A padded shin rest has to be held in front of the leg from a drive pod beside it. At peak torque the shin pushes it forward with up to 1,000 N. Design the piece between the two.

Take x inward from the pod's inner face, y forward from the pod's middle, and heights from the rest's middle.
- Pod: a front flank at y = 32, 18 mm deep in x, with M6 threads 12 mm deep at x = 12, heights ±18 and ±30. Screws are M6 × 35.
- Spacers, 17.5 × 23 mm and 5 thick, centred at heights ±24, set the rest's depth. Each end has three: in the normal setting one is between flank and arm, and two lie on the arm's foot under the screws' heads.
- Rest: a block from x = 72 to 90 turns on a crosswise shoulder screw, 8 × 30 mm with an M6 thread. Its axis is at y = 73.7 in the normal setting, 8.2 mm in front of the rest's shell. The shell's ends come out to x = 22.

The rest should tilt 10° each way and stop there. Sweat reaches the part. We need 120 a year.

The push lands 81 mm from the pod but the flank is only 18 mm deep, so the foot is twisted hard. I make it 74 mm high and 9 thick, with two screws at each end, nearer the edge that the push lifts. Each screw then sees 1,000 × 80.5 / 11.5 / 4 = 1.75 kN.

Each end of the foot takes half of the 72 N m twist, about 100 MPa in shear over 17.5 × 9 mm. That calls for 7075. Bare, it would pit in sweat, so it is anodised, 15 µm thick, with the shoulder's bore and the thread plugged to keep their size. The bore stays bare, so the screw's shoulder is greased when it goes in.

From the foot the arm runs forward and turns inward, with a 20 mm radius inside the corner and 32 outside. It tapers from about 24 mm high at the pod to 14 at the tip. Where the inner radius ends, bending gives 43,000 / 612 = 70 MPa.

The tip is 14 mm square, and its corners meet the shell at 10° and end the tilt. The shoulder's bore is 11.8 mm deep, so the 18 mm block keeps 0.2 mm of play.

It is milled from a block, its tapered flanks on an angle plate.

CAD program (CadQuery, mm):

```python
"""Shin arm."""

import math
import cadquery as cq


def polar(radius, angle, about=(0, 0)):
    return about[0] + radius * math.cos(math.radians(angle)), about[1] + radius * math.sin(math.radians(angle))


def pairs(xs, y):
    return [(x, side * y) for x in xs for side in (-1, 1)]


def shifted(points, x, y=0):
    return [(a + x, b + y) for a, b in points]


PITCH = {3: 0.5, 4: 0.7, 5: 0.8, 6: 1, 8: 1.25}
CLEARANCE = {3: 3.4, 4: 4.5, 5: 5.5, 6: 6.6}
GUIDE_W = 64
SHIN_MID = 81
SHIN_R = 70
SHIN_T = 3
SHIN_IN = (SHIN_MID + 10, -6)
SHIN_FACE = SHIN_IN[1] + SHIN_R + SHIN_T / 2
SHIN_BLOCK = (18, 29, 16)
SHIN_ARM_TIP, SHIN_ARM_TAPER, SHIN_TILT = 14, 4, 10  # the corners of the arm's square tip end the tilt
PIVOT_D, PIVOT_L, PIVOT_M, PIVOT_THREAD, PIVOT_PLAY = 8, 30, 6, 11, 0.1  # shoulder screw ISO 7379
PIVOT_H, PIVOT_SUNK = round(sum(polar(SHIN_ARM_TIP / 2, SHIN_TILT)) + 0.05, 2), PIVOT_L - SHIN_BLOCK[0] - 2 * PIVOT_PLAY
SHIN_FOOT, SHIN_FOOT_T, SHIN_FOOT_H = (0.5, 18), 9, 74  # from, to; its four M6 stand near the edge that the shin's push lifts
SHIN_EAR, SHIN_EAR_SCREWS = (24, 23), pairs([12], 6)  # middle and length of the seat at each end of the foot
SHIN_FOOT_SCREWS = [point for side in (-1, 1) for point in shifted(SHIN_EAR_SCREWS, 0, side * SHIN_EAR[0])]
SPACER_T = 5
SPACERS_BEHIND = 1
SHIN_ROOT, SHIN_ARM_END = GUIDE_W / 2 + SPACERS_BEHIND * SPACER_T, SHIN_MID - SHIN_BLOCK[0] / 2 - PIVOT_PLAY

SHIN_PIVOT = (SHIN_ARM_END, SHIN_FACE + PIVOT_H, 0)


def shin_arm_flank(side):
    """The outline, in x and z, of what tapers one side of the arm toward its tip."""
    tip = SHIN_ARM_TIP / 2
    root = tip + SHIN_ARM_END * math.tan(math.radians(SHIN_ARM_TAPER))
    return [(SHIN_ARM_END, side * tip), (SHIN_ARM_END, side * SHIN_FOOT_H), (0, side * SHIN_FOOT_H), (0, side * root)]


(outer, inner), thick, high = SHIN_FOOT, SHIN_FOOT_T, SHIN_FOOT_H
rear, front = (SHIN_PIVOT[1] + side * SHIN_ARM_TIP / 2 for side in (-1, 1))
foot_top = cq.Workplane("XZ", origin=(0, SHIN_ROOT + thick, 0))

arm = (
    cq.Workplane("XY")
    .polyline([(outer, SHIN_ROOT), (inner, SHIN_ROOT), (inner, rear), (SHIN_ARM_END, rear), (SHIN_ARM_END, front), (outer, front)])
    .close()
    .extrude(high / 2, both=True)
)
arm = arm.edges(cq.selectors.NearestToPointSelector((outer, front, 0))).fillet(32)
arm = arm.edges(cq.selectors.NearestToPointSelector((inner, rear, 0))).fillet(20)
for side in (-1, 1):
    arm = arm.cut(foot_top.polyline(shin_arm_flank(side)).close().extrude(-front))
arm = arm.cut(foot_top.pushPoints(SHIN_FOOT_SCREWS).circle(CLEARANCE[6] / 2).extrude(thick))

thread_end = PIVOT_SUNK + PIVOT_THREAD + 2
arm = (
    arm.copyWorkplane(cq.Workplane("YZ", origin=SHIN_PIVOT))
    .pushPoints([(0, 0)])
    .cskHole(PIVOT_D, PIVOT_D + 2 * 0.3, 90, PIVOT_SUNK)  # this bore and its thread are plugged for anodising
    .pushPoints([(0, 0)])
    .hole(PIVOT_M, thread_end)
    .pushPoints([(0, 0)])
    .hole(PIVOT_M - PITCH[PIVOT_M], thread_end + 2 * PITCH[PIVOT_M])
)

result = arm
```
